A fold-out stabilizer leg hinges on the flank of a glass lifter. This part joins the leg's hinge fork to the chassis wall. Datum: the level of the leg's axis, at the hinge pin.

- The hinge pin stands upright, 50 mm out from the wall. The leg's knuckle on it is 68 mm across. The leg's tube, 50 mm square and centred on the pin, folds back along the wall over two of the bolt heads.
- Fork: two level plates 8 mm thick and 170 mm long at the root, 52 mm apart and centred on the datum.
- The wall is backed by a tapped plate for four M12 bolts, class 12.9, at ±75 mm along and ±13 mm up; heads 18 mm across and 12 mm high.
- The wall ends 38 mm below the datum.
- Load: 4.9 kN upward at a castor 575 mm from the pin, with the leg swung out 80°.
- It must unbolt for replacement after a collision.
- 300 a year.

The wall's lower edge allows only 38 mm below the axis, so the plate is 72 mm high and works with a short lever. The load makes 4.9 kN x 616 mm = 3.0 kNm at the wall. With the plate pivoting on its upper edge, each lower bolt pulls about 25 kN before tightening and prying add to it. An M12 of class 12.9 has a proof load of 82 kN.

The plate itself is the harder case, because it bends between bolts and fork. I estimate local peaks near 300 MPa, still to be tested. That rules out S235 and leads to 12 mm S355.

More thickness would eat the hinge's room: the knuckle passes 4 mm from the plate's face, and the folded leg's tube only 1 mm from the bolt heads. The length of 180 mm leaves 5 mm beyond each end of the fork for the weld. The four holes are 13.5 mm, and the bolt heads stand 4 mm clear of the fork plates. Everything is in one flat laser cut, with 3 mm corners.

The model, in CadQuery:

```python
"""Leg base, drawn lying flat: x runs along the wall from the hinge pin, y up from the leg's axis, and z out from the wall's face, 50 mm short of the pin."""

import cadquery as cq


def corners(x, y, about=(0, 0)):
    return [(about[0] + i * x, about[1] + j * y) for i in (1, -1) for j in (1, -1)]


CLEAR = {3: 3.4, 4: 4.5, 5: 5.5, 6: 6.6, 8: 9, 10: 11, 12: 13.5, 16: 17.5}
LEG_BASE = (180, 72)
LEG_BASE_T = 12
LEG_BOLTS = corners(75, 13)  # class 12.9

result = (
    cq.Workplane("XY")
    .box(*LEG_BASE, LEG_BASE_T, centered=(True, True, False))
    .edges("|Z")
    .fillet(3)
    .faces(">Z")
    .workplane(origin=(0, 0, LEG_BASE_T))
    .pushPoints(LEG_BOLTS)
    .hole(CLEAR[12])
)
```
